In a folding drum holder, this piece props an arm from a ring that slides on the central shaft. It turns on 5 mm rivets 83 mm apart: the first in the middle of the ring's fork, the second through the arm. The arm is 3 mm thick, lies in the fork's centre plane and is kept off by a 1 mm washer. As the holder folds, the link swings past the arm's own hinge, about 32 mm along from the first rivet. A rivet head there reaches 5.7 mm from the centre plane, on the link's side. The link may be pushed with 1,060 N and must not stay bent. It is bright-plated; three go into each of 20,000 holders a year.

The two ends fix the offsets: zero in the fork, and 4 mm beside the arm for a bar 3 mm thick. In between, the link has to clear a rivet head at 5.7 mm. So it steps out to 8 mm, which puts its inner face at 6.5 mm, and returns to 4 mm before the second rivet.

That detour makes it a bent strut. The push runs about 7 mm beside the metal, and 1,060 N x 7 mm / 19.5 mm³ is 380 MPa, plus 27 MPa of direct compression. Structural steel would yield at 355. I therefore use C45, hardened and tempered to about 850 MPa, in a 13 x 3 mm section.

It is pierced, trimmed and cranked soft in a progressive die, with inside bends of 4.5 mm, and then hardened, tumbled and chromed. The 5.1 mm holes lie in straight lengths, clear of the bends.

The model, in FreeCAD:

```python
"""Link."""

import math

import FreeCAD as App
import Part
from FreeCAD import Vector

RIVET_HOLE = 5.1
SPACER_T = 1  # nylon washer where two bars cross
BEND = 1.5  # inside radius of the stepped bars, in thicknesses
ARM_W = 13
ARM_T = 3
LINK_L = 83
LINK_SIDE = ARM_T + SPACER_T
LINK_PATH = [(0, 0), (11.5, 0), (19.5, 8), (40, 8), (52, LINK_SIDE), (LINK_L, LINK_SIDE)]
path = LINK_PATH
width = ARM_W
thick = ARM_T
holes = (0, LINK_L)


def rounded_wire(points, radius):
    """An open wire through the points, with its corners rounded."""
    edges = []
    last = points[0]
    for before, corner, after in zip(points, points[1:], points[2:]):
        back = (before - corner).normalize()
        ahead = (after - corner).normalize()
        half = back.getAngle(ahead) / 2
        reach = radius / math.tan(half)
        inward = (back + ahead).normalize()
        arc_start = corner + back * reach
        arc_middle = corner + inward * (radius / math.sin(half) - radius)
        arc_end = corner + ahead * reach
        edges.append(Part.LineSegment(last, arc_start).toShape())
        edges.append(Part.Arc(arc_start, arc_middle, arc_end).toShape())
        last = arc_end
    edges.append(Part.LineSegment(last, points[-1]).toShape())
    return Part.Wire(edges)


(start, _), (end, side) = path[0], path[-1]
points = [(start - width, 0), *path[1:-1], (end + width, side)]
middle = rounded_wire([Vector(x, y, 0) for x, y in points], (BEND + 0.5) * thick)

r = width / 2
slot = Part.Wire([
    Part.LineSegment(Vector(start, -width, -r), Vector(end, -width, -r)).toShape(),
    Part.Arc(Vector(end, -width, -r), Vector(end + r, -width, 0), Vector(end, -width, r)).toShape(),
    Part.LineSegment(Vector(end, -width, r), Vector(start, -width, r)).toShape(),
    Part.Arc(Vector(start, -width, r), Vector(start - r, -width, 0), Vector(start, -width, -r)).toShape(),
])
outline = Part.Face(slot).extrude(Vector(0, 2 * width, 0))
for x in holes:
    outline = outline.cut(
        Part.makeCylinder(RIVET_HOLE / 2, 2 * width, Vector(x, -width, 0), Vector(0, 1, 0))
    )

# the strip is wider than the bar, the outline trims it
x = start - width
profile = Part.makePolygon([
    Vector(x, -thick / 2, -width),
    Vector(x, thick / 2, -width),
    Vector(x, thick / 2, width),
    Vector(x, -thick / 2, width),
    Vector(x, -thick / 2, -width),
])
strip = middle.makePipeShell([profile], True, False)
bar = strip.common(outline).removeSplitter()

result = bar
Part.show(result)
```
